Design the holder for a fan that cools the outside wall of a sealed electronics box on a cleaning robot. The machine needs one, so 150 a year.

Positions are from the fan's centre on the wall:
- The wall has M4 threads at ±36 mm across and ±25 mm up.
- A cable gland is screwed into the wall at the centre, from inside the box, and doesn't stand out of it. The fan's lead, 4.2 mm thick, runs to it from the back of the fan.
- The fan is 50 × 50 × 15 mm, waterproof, with holes for M4 on a 40 mm square.
- Air must pass between the surroundings and the wall behind the fan, over the whole edge.
- Connectors leave room for ±60 mm across and 39 mm up. The deck is 40 mm below.
- Fingers must not reach the blades from the front.
- It stands in sun and spray, and gets knocked when plugs are pulled.

Pocket, grille and feet could be milled from one block, but that takes two set-ups and turns 60% of the block into chips. A mould doesn't pay at 150 a year. So I print it in PA12 powder, which is tough and needs no supports. Sun makes bare PA12 brittle in time, so it gets a UV-blocking lacquer.

The body is 84 × 62 mm and 24 mm high overall. A pocket 51 mm square takes the fan against a 2 mm front. Four feet, 10 mm across, hold the body 6 mm off the wall. Round the pocket this leaves 4 × 51 × 6 = 1,220 mm² for air, more than the 990 mm² or so of the grille, so the gap doesn't choke it. The fan's back stands 7 mm off the wall, which leaves room for the lead.

The grille is three rings of slots, 4 mm wide, too narrow for a finger. Two crossed bars, 3 mm wide, tie the rings together.

Four 4.5 mm holes run through body and feet for the wall's screws, and four more in the front hold the fan.

The model, in FreeCAD:

```python
"""Fan cowl."""

import FreeCAD as App
import Part
from FreeCAD import Vector

CLEAR = {3: 3.4, 4: 4.5, 5: 5.5, 6: 6.6, 8: 9, 10: 11}
FAN_PITCH = (72, 50)
FAN_H = 24
FAN_SIZE = 50
FAN_HOLES = 40
COWL_T = 2
COWL_FEET = 6


def rod(d, length, at=(0, 0, 0)):
    return Part.makeCylinder(d / 2, length, Vector(*at))


def block(size, at=(0, 0, 0), corner=0):
    x, y, z = at
    box = Part.makeBox(*size, Vector(x - size[0] / 2, y - size[1] / 2, z))
    if corner:
        uprights = [e for e in box.Edges if e.BoundBox.ZLength > size[2] / 2]
        box = box.makeFillet(corner, uprights)
    return box


def quartet(x, y, centre=(0, 0)):
    return [(centre[0] + a * x, centre[1] + b * y) for a in (-1, 1) for b in (-1, 1)]


FAN_SCREWS = quartet(FAN_PITCH[0] / 2, FAN_PITCH[1] / 2)
FAN_SPOTS = quartet(FAN_HOLES / 2, FAN_HOLES / 2)


def make_fan_cowl():
    cowl = block((FAN_PITCH[0] + 12, FAN_PITCH[1] + 12, FAN_H - COWL_FEET), (0, 0, COWL_FEET), corner=6)
    cowl = cowl.multiFuse([rod(10, COWL_FEET, (*p, 0)) for p in FAN_SCREWS]).removeSplitter()
    cowl = cowl.cut(block((FAN_SIZE + 1, FAN_SIZE + 1, FAN_H - COWL_T), corner=3))

    # Grille: rings split by two crossed spokes, turned to the diagonals
    spokes = [block((FAN_SIZE, 3, FAN_H)), block((3, FAN_SIZE, FAN_H))]
    for r in (23, 17, 11):
        ring = rod(2 * r, FAN_H).cut(rod(2 * (r - 4), FAN_H))
        for spoke in spokes:
            ring = ring.cut(spoke)
        ring.rotate(Vector(0, 0, 0), Vector(0, 0, 1), 45)
        cowl = cowl.cut(ring)

    for p in FAN_SCREWS + FAN_SPOTS:
        cowl = cowl.cut(rod(CLEAR[4], FAN_H + 2, (*p, -1)))
    return cowl.removeSplitter()


result = make_fan_cowl()
Part.show(result)
```
